Under a spraying drone, a plastic tank hangs from the screws that also hold the landing gear. Four of these connecting pieces carry it.

- From above comes an M3 screw that clamps the landing gear. Its end reaches 8.2 mm below the clamp's underside, and this piece must act as its nut.
- The tank's ear begins 7 mm below the clamp. It is hollow polyethylene, 13 mm thick, with a 6.3 mm hole. Hole positions scatter by several tenths of a millimetre.
- From below, an M3 x 6 screw with a 9 mm washer, 0.8 mm thick, holds the ear up. The tank comes off by this screw alone.
- Tightening mustn't crush the ear.
- Full tank: 50 N of liquid, three times that in a hard landing, mostly on the rear pair.
- Wet, with crop chemicals. 800 a year.

One turned piece can be nut, spacer and sleeve together. The upper part is 8 mm in diameter and 7 mm long, which fills the space between clamp and ear. An M3 thread runs right through: the upper screw enters by 8.2 mm and the tank screw by 5.2 mm, so they don't meet.

Below the shoulder a 4.7 mm shank passes through the ear. It is 12.8 mm long, against an ear of 13 mm. The washer squeezes the plastic by 0.2 mm and then seats on metal, so a hard pull on the screw can't crush the ear.

The shank has 0.8 mm of room all round in the 6.3 mm hole, which takes up the scatter of the tank. Load is small for M3 threads, so anodised 6061 is strong enough, light, and quick to turn from bar.

If the upper part were round and smooth, nothing would hold it while a screw is turned, and undoing the tank screw could unscrew it from the landing gear. So it has a straight knurl of 0.8 mm pitch along its 7 mm, by which pliers hold it whenever either screw is turned. The 32 grooves are 0.25 mm deep and run out in the upper chamfer, so the face under the clamp stays whole.

The part in build123d (millimetres):

```python
"""Tank post. The knurled nut of a landing gear screw. Its shank passes through a tank ear, so the tank screw can't crush it.

The origin is on the shoulder, at the ear's top and 7 mm below the clamp; Z points up."""

from build123d import *

M3 = 3
TANK_POST_D, TANK_POST_L, POST_SHANK_D, POST_SHANK_L = 8, 7, 4.7, 12.8
KNURL_GROOVES, KNURL_DEEP = 32, 0.25  # 0.8 pitch; shallower than the chamfer


def spun(profile, mode=Mode.ADD):
    """Revolves (r, z) corners about Z."""
    with BuildSketch(Plane.XZ) as section:
        Polygon(*profile, align=None)
    revolve(section.sketch, Axis.Z, mode=mode)


r, shank = TANK_POST_D / 2, POST_SHANK_D / 2
with BuildPart() as post:
    spun([(M3 / 2, -POST_SHANK_L), (shank - 0.3, -POST_SHANK_L), (shank, 0.3 - POST_SHANK_L), (shank, 0), (r, 0), (r, TANK_POST_L - 0.3), (r - 0.3, TANK_POST_L), (M3 / 2, TANK_POST_L)])
    with BuildSketch():
        with PolarLocations(r, KNURL_GROOVES):
            RegularPolygon(KNURL_DEEP, 4)  # a corner points inward
    extrude(amount=TANK_POST_L, mode=Mode.SUBTRACT)

result = post.part
```
